Needed: the pivot shaft for the lifting links of a treatment chair, four to a chair and 4,000 a year. Measured from the chair's middle, it passes on each side through a 6 mm plate centred at 117 mm with a reamed 20 mm hole, then through a bush of 20 mm bore in a 10 mm link rail centred at 127 mm. The rail's outer face is at 132 mm.

The links swing through 36° at each adjustment. The most heavily loaded shaft carries 8 kN crosswise, shared by its two ends. It must not wander sideways, should allow 0.5 mm of side play at each link, and must come out for service. Folded covers stand 142 mm from the middle. The air is indoor, with occasional spills.

The bushes want a smooth, round surface, so the shaft is C45 steel, ground to 19.95 mm and zinc-plated. That size also enters the reamed plates.

Each end carries 4 kN with 10 mm between the middles of plate and rail: 40 Nm over a section modulus of 785 mm³ is 51 MPa. The plain 20 mm bar needs no step or shoulder.

A circlip outside each rail keeps the shaft in place and lets it be drawn out from either side. The grooves are 19 mm in diameter and 1.3 mm wide, for the standard 1.2 mm ring, and start 132.5 mm from the middle, which gives the 0.5 mm of play. The shaft is 274 mm long. That leaves 3.2 mm beyond each groove to back up the ring, and 5 mm to the covers. Chamfers of 1 mm lead it through the bushes without scraping their lining. Both ends are turned alike, so it can't be fitted the wrong way round.

The part in OpenSCAD (millimetres):

```openscad
// Lift shaft.

$fn = 96;

THICK_PLATE = 10;
SHAFT = 20;
SHAFT_PLAY = 0.05;
SIDE_PLAY = 0.5;
CIRCLIP_GROOVE = 19;  // DIN 471 20 x 1.2
CIRCLIP_SLOT = 1.3;
LINK_Y = 127;  // middle of the link rails
SHAFT_HALF = 137;
LINK_FACE = LINK_Y + THICK_PLATE / 2;
CHAMFER = 1;

module groove() {
    translate([0, 0, LINK_FACE + SIDE_PLAY])
        linear_extrude(CIRCLIP_SLOT)
            difference() {
                circle(r = SHAFT);
                circle(d = CIRCLIP_GROOVE);
            }
}

module shaft() {
    d = SHAFT - SHAFT_PLAY;
    hull() {
        cylinder(d = d, h = 2 * (SHAFT_HALF - CHAMFER), center = true);
        cylinder(d = d - 2 * CHAMFER, h = 2 * SHAFT_HALF, center = true);
    }
}

difference() {
    shaft();
    groove();
    mirror([0, 0, 1]) groove();
}
```
